Job: anchor the motor cables where they leave a robot's shoulder through a window in the side wall, so that the plugs outside carry no pull.

The wall is 27 mm thick at the fixing. Two 9 mm holes go through it, 18 mm apart on a level line; their midpoint on the inner face is the datum. M8 x 35 screws enter from outside and stand 8 mm out of the inner face, where a spanner hardly reaches. The window's lower edge is 21 mm above the datum, and it is 70 mm wide, with its middle 8 mm nearer the robot's front than the datum. A power cable of 15 mm and an encoder cable of 6 mm pass through it about 50 mm above the datum, and are tied down with a strap. Allow for a 200 N pull in any direction. One goes on each side: 1,200 a year.

The screws arrive from outside and a nut inside would be awkward, so the piece carries the threads itself. Plate 8 mm thick gives M8 one full diameter of thread, exactly what the screws offer.

It is a flat blank of 44 x 62 mm in hot-rolled S235, laser cut, rounded along its edges and then tapped. DC01 won't do, as it is cold-rolled sheet, stocked to about 3 mm. It lies against the wall's inner face, and its upper end stands up into the window, to 47 mm above the screws. There a 26 x 8 slot takes the strap, with 8 mm of steel above it and 9 at each side.

The cables lie on the upper edge, so a 200 N pull inward on the power cable acts 47 + 7.5 = 54.5 mm above the screws. Across the two tapped holes 28 mm of width remains, so the stress is 10,900 / 299 = 36 MPa, far below the 235 MPa at which S235 yields. The outline is symmetrical, so the same piece fits both sides. Its corners are rounded to 5 mm beside the cables. Cables and strap also bear on the edges along its top and round the slot, which the laser leaves square and which would chafe them. So outline and slot are rounded to 1 mm on both faces. The holes are tapped afterwards, and their threads keep the full 8 mm.

CAD program (FreeCAD, mm):

```python
"""Cable clamp of hot-rolled S235, lying flat: +y is up, z = 8 is the face against the wall, and the brief's datum is at (0, -16, 8)."""

import FreeCAD as App
import Part
from FreeCAD import Vector

CLAMP, CLAMP_AT, CLAMP_SLOT = (44, 62, 8), (162, 492), (26, 8, 3)  # the bracket that the shoulder's cables are tied to
CLAMP_EDGE = 1  # the round of its edges, as cables and strap bear on them
CLAMP_TAPS = [Vector(x, 476 - CLAMP_AT[1], 0) for x in (-9, 9)]
TAP_D = 8


def rectangle(width, height, radius, thickness, at=(0, 0)):
    """A block on z = 0, centred at (x, y), with rounded corners."""
    block = Part.makeBox(width, height, thickness, Vector(at[0] - width / 2, at[1] - height / 2, 0))
    corners = [e for e in block.Edges if abs(e.CenterOfMass.z - thickness / 2) < 0.01 and len(e.Vertexes) == 2
               and abs(e.Vertexes[0].Z - e.Vertexes[1].Z) > 0.01]
    return block.makeFillet(radius, corners)


blank = rectangle(*CLAMP[:2], 5, CLAMP[2])
window = rectangle(*CLAMP_SLOT, CLAMP[2], (0, CLAMP[1] / 2 - 12))
piece = blank.cut(window)

# The edges of outline and windows are rounded on both faces before the holes are tapped.
levels = [e for e in piece.Edges if abs(e.CenterOfMass.z - CLAMP[2] / 2) > CLAMP[2] / 2 - 0.01]
piece = piece.makeFillet(CLAMP_EDGE, levels)

for p in CLAMP_TAPS:
    piece = piece.cut(Part.makeCylinder(TAP_D / 2, CLAMP[2] + 1, p - Vector(0, 0, 0.5)))

result = piece
Part.show(result)
```
